The owner of a pool robot lifts this basket out to empty it. It catches debris from a suction nozzle and carries filter fabric.

Datum: nozzle's centre on the seal's squeezed face; x along, y away from the robot's middle, z up, in mm.

- Seal: 120 x 35, pressed with 15 N
- Nozzle: 107.6 x 22.6, rising to z 12.7
- Rubber flap over the nozzle, held by 2.9 screws at (±36, 15)
- Holder: underside at z 141.7, centred on y 2; spigot 123.6 x 47.6, 4 deep; hooks 10 wide at x ±65.5 with barbs 1.1 inward, 12 below; an 8.8 wide slot on the inner edge for one-way fitting
- Neighbours: motor flange and its screw bosses at y −19 up to z 22.7, box at y −30 above; outlet duct at y −28.6 from z 143.7 up, which the basket passes on its way out; tub wall at y 33; guide ramps on the tub at x ±62.8 and y 21.9 beside the basket's foot, leaning outward above
- 0.5 litre of debris; 0.025 m² of open fabric
- Pump's suction: 9 kPa across the fabric when it is clogged
- Chlorinated water
- 40,000 a year

Open area decides the shape. Each long side has six windows of 34 x 51 mm and each end has one, 0.0265 m² in all, with 4 mm bars to back the fabric.

Ribs outside the long sides carry a clogged filter. Each side then holds back 105 N (9 kPa on 110 x 106 mm), which would bend plain 4 x 2 mm bars to about 85 MPa and a plain 8 x 2 mm rim above them to about 70 MPa, while PP yields near 30 MPa. So the cross bar has a rib 3 mm thick and 6 mm high, each upright bar one 2 mm thick and 4 mm high, and the rim two lips, one along its top and one along the windows, 2 mm thick and 3 mm high.

Reckoned with no hold from the corners, the cross bar takes 19 N along its 110 mm and 14 N from each upright bar, so 0.78 N m on a section modulus of 32 mm³. The rim takes 16 N along its 124 mm and 5 N from each upright bar, so 0.47 N m on 19 mm³. That is about 25 MPa in both, and the upright bars see less.

No rib stands further out than the lips, which can't be higher, as they leave 1.6 mm to the outlet duct when the basket is lifted out, and 2 mm to the tub wall. The upright ribs start at z 23.7, above the motor flange's bosses, and the windows 4 mm higher, so that each rib has solid wall at its foot.

PP resists pool chemicals and welds to PP fabric. Injection moulding with four slides forms the windows and ribs in 2 mm walls.

The long sides taper by 2.6°. That releases the core, clears the motor flange, and leaves 11 mm to the tub wall at the foot, so filtered water can get away.

A chimney 15.7 mm high surrounds the nozzle with about 1 mm of play, and its mouth is flared to find the nozzle blind. The flap lies on top and keeps debris in when the pump stops.

Catches on both ends stand 1.2 mm proud for the hooks. An 8 mm lug on the inner rim allows only one way round.

The model, in build123d:

```python
"""Filter basket. The brief's datum lies at (0, 65, 46.3) here."""

import math
from build123d import *

PILOT = {2.9: 2.3, 3.5: 2.8, 4.2: 3.3}
NOZZLE_Y = 65
NOZZLE_L = 108
NOZZLE_W = 23
COLLAR_Z = 42
BASKET_X, BASKET_Y, BASKET_HALF, BASKET_Z1, BASKET_WALL = 64, 67, 26, 188, 2
BASKET_DRAFT, BASKET_TAPER = 0.7, 2.6  # the long sides taper, which leaves the water a way along the tub's walls
KEY_L, KEY_H = 8, 3
SEAL_T = 6
SQUEEZE = 1.7
BASKET_Z0 = COLLAR_Z + SEAL_T - SQUEEZE
CHIMNEY_Z = 62
FLAP_SCREWS = [(-36, 80), (36, 80)]
WINDOW_Z0, WINDOW_Z1, END_WINDOW_Z1, WINDOW_X, CORNER_POST = 68, 180, 168, 55, 8.5
LONG_WINDOW_Z0, BAR = 74, 4  # the long sides' windows start higher, which leaves the ribs solid wall at their feet
RIB_Z0, RIB_H, LIP_H = 70, 4, 3  # above the motor flange's bosses, and clear of the outlet duct on the way out


def tan(angle):
    return math.tan(math.radians(angle))


def both(half):
    """An outline that is symmetric about x = 0, from its right half."""
    return [*half, *((-x, y, r) for x, y, r in reversed(half))]


def oblong(hx, hy, r, x=0, y=0):
    return [(x + hx, y - hy, r), (x + hx, y + hy, r), (x - hx, y + hy, r), (x - hx, y - hy, r)]


def outline(corners, inset=0):
    """A closed wire through corners (x, y, radius), moved in by inset."""
    points = [Vector(x, y) for x, y, _ in corners]
    hand = math.copysign(1, sum(a.cross(b).Z for a, b in zip(points, points[1:] + points[:1])))
    turns = []
    for k, p in enumerate(points):
        u, v = (p - points[k - 1]).normalized(), (points[(k + 1) % len(points)] - p).normalized()
        inward = Vector(-u.Y - v.Y, u.X + v.X).normalized() * hand
        half = math.radians(u.get_angle(v)) / 2
        convex = math.copysign(1, u.cross(v).Z * hand)
        p, r = p + inward * (inset / math.cos(half)), max(corners[k][2] - convex * inset, 0.3) if corners[k][2] else 0
        turns.append((p - u * r * math.tan(half), p + inward * convex * r * (1 / math.cos(half) - 1), p + v * r * math.tan(half), r))
    edges = []
    for (a, m, b, r), following in zip(turns, turns[1:] + turns[:1]):
        if r:
            edges.append(Edge.make_three_point_arc(a, m, b))
        if (following[0] - b).length > 1e-4:
            edges.append(Edge.make_line(b, following[0]))
    return Wire(edges)


def stack(corners, levels, at=Plane.XY):
    """A solid through one outline at levels (height, inset)."""
    return Solid.make_loft([at.offset(z).location * outline(corners, inset) for z, inset in levels], ruled=True)


def prism(corners, z0, z1, draft=0, inset=0, at=Plane.XY):
    """An outline, true at z0, that narrows toward z1 by the draft."""
    if draft:
        return stack(corners, [(z0, inset), (z1, inset + abs(z1 - z0) * tan(draft))], at)
    return Solid.extrude(Face(at.offset(z0).location * outline(corners, inset)), at.z_dir * (z1 - z0))


def peg(d, spot, z0, z1, draft=0, at=Plane.XY):
    """A round boss or hole, d across at z0, that narrows toward z1 by the draft."""
    base = Plane(origin=at.from_local_coords((*spot, z0)), x_dir=at.x_dir, z_dir=at.z_dir * (z1 - z0))
    if draft:
        return Solid.make_cone(d / 2, d / 2 - abs(z1 - z0) * tan(draft), abs(z1 - z0), base)
    return Solid.make_cylinder(d / 2, abs(z1 - z0), base)


def brick(x0, x1, y0, y1, z0, z1, at=Plane.XY):
    corner = at.from_local_coords((min(x0, x1), min(y0, y1), min(z0, z1)))
    return Solid.make_box(abs(x1 - x0), abs(y1 - y0), abs(z1 - z0), Plane(origin=corner, x_dir=at.x_dir, z_dir=at.z_dir))


def pilot(d, spot, mouth, end, at=Plane.XY):
    """The hole for a thread-forming screw, true where the thread grips, with draft for its core pin."""
    return peg(PILOT[d] + 0.1, spot, mouth, end, 0.52, at)


SIDE = Plane.YZ  # sketches (y, z), extruded toward +x
FRONT = Plane.XZ  # sketches (x, z), extruded toward -y
ENDS = (-1, 1)


def nozzle_outline(end, grow=0):
    return oblong(NOZZLE_L / 2 + grow, NOZZLE_W / 2 + grow, 4 + grow, 0, end * NOZZLE_Y)


CATCH_Z = BASKET_Z1 - 12


def basket_half(z):
    return BASKET_X - (BASKET_Z1 - z) * tan(BASKET_DRAFT), BASKET_HALF - (BASKET_Z1 - z) * tan(BASKET_TAPER)


def basket_body(wall=0):
    return Solid.make_loft([Pos(0, 0, z) * outline(oblong(*basket_half(z), 4, 0, BASKET_Y), wall) for z in (BASKET_Z1 + wall, BASKET_Z0 + wall)], ruled=True)


def basket_windows(way):
    wide, high = (2 * WINDOW_X - 2 * BAR) / 3, (WINDOW_Z1 - LONG_WINDOW_Z0 - BAR) / 2
    return [prism(oblong(wide / 2, high / 2, 2, i * (wide + BAR), LONG_WINDOW_Z0 + high / 2 + j * (high + BAR)), -BASKET_Y - way * (BASKET_HALF - 9), -BASKET_Y - way * (BASKET_HALF + 2), -2, at=FRONT) for i in (-1, 0, 1) for j in (0, 1)]


def basket_ribs(way):
    """Lips along a long side's rim and ribs along its bars, with draft for the slide; none stands further out than the lips."""
    def rib(hx, hz, x, z):
        return prism(oblong(hx, hz, 0, x, z), -BASKET_Y - way * (BASKET_HALF - 9), -BASKET_Y - way * (BASKET_HALF + LIP_H), 0.5, at=FRONT)
    lip = WINDOW_Z1 + 1.6
    level = [rib(WINDOW_X + 4, half, 0, z) for half, z in ((1.1, lip), (1.1, BASKET_Z1 - 1.6), (1.6, (LONG_WINDOW_Z0 + WINDOW_Z1) / 2))]
    upright = [rib(1.1, (lip - RIB_Z0) / 2, sx * (WINDOW_X + BAR / 2) / 3, (lip + RIB_Z0) / 2) & basket_body(-RIB_H) for sx in ENDS]
    return [*level, *upright]


def end_window(grow=0):
    """Corners (across, up) about the middle of a basket's end window."""
    middle = (WINDOW_Z0 + END_WINDOW_Z1) / 2
    return both([(basket_half(z)[1] - CORNER_POST + grow, z - middle + way * grow, 2) for z, way in zip((WINDOW_Z0, END_WINDOW_Z1), ENDS)])


def basket_key(grow=0):
    """A lug on the inner rim, which enters the holder only the right way round."""
    y = BASKET_Y - BASKET_HALF
    return brick(-KEY_L / 2 - grow, KEY_L / 2 + grow, y + 0.1 - 10 * grow, y + BASKET_WALL - 0.2 + grow, BASKET_Z1, BASKET_Z1 + KEY_H)


ends = [Pos(0, BASKET_Y, (WINDOW_Z0 + END_WINDOW_Z1) / 2) * prism(end_window(), sx * (BASKET_X - 4), sx * (BASKET_X + 1), -2, at=SIDE) for sx in ENDS]
with BuildPart() as part:
    add([basket_body(), *basket_ribs(1), *basket_ribs(-1), basket_key(), *(brick(sx * (BASKET_X - 1), sx * (BASKET_X + 1.2), BASKET_Y - 8, BASKET_Y + 8, CATCH_Z, BASKET_Z1) for sx in ENDS)])
    add([basket_body(BASKET_WALL), *basket_windows(1), *basket_windows(-1), *ends], mode=Mode.SUBTRACT)
    add([prism(nozzle_outline(1, 2.6), CHIMNEY_Z, BASKET_Z0 + 1, -0.55), *(prism(oblong(3.1, 3, 2.9, x, y), CHIMNEY_Z, BASKET_Z0 + 1, -0.55) for x, y in FLAP_SCREWS)])
    add([prism(nozzle_outline(1, 0.7), CHIMNEY_Z + 1, BASKET_Z0 - 1, -0.55), prism(nozzle_outline(1, 2.2), BASKET_Z0, BASKET_Z0 + 2, 45)], mode=Mode.SUBTRACT)
    add([pilot(2.9, spot, CHIMNEY_Z, BASKET_Z0 + BASKET_WALL) for spot in FLAP_SCREWS], mode=Mode.SUBTRACT)

result = part.part
```
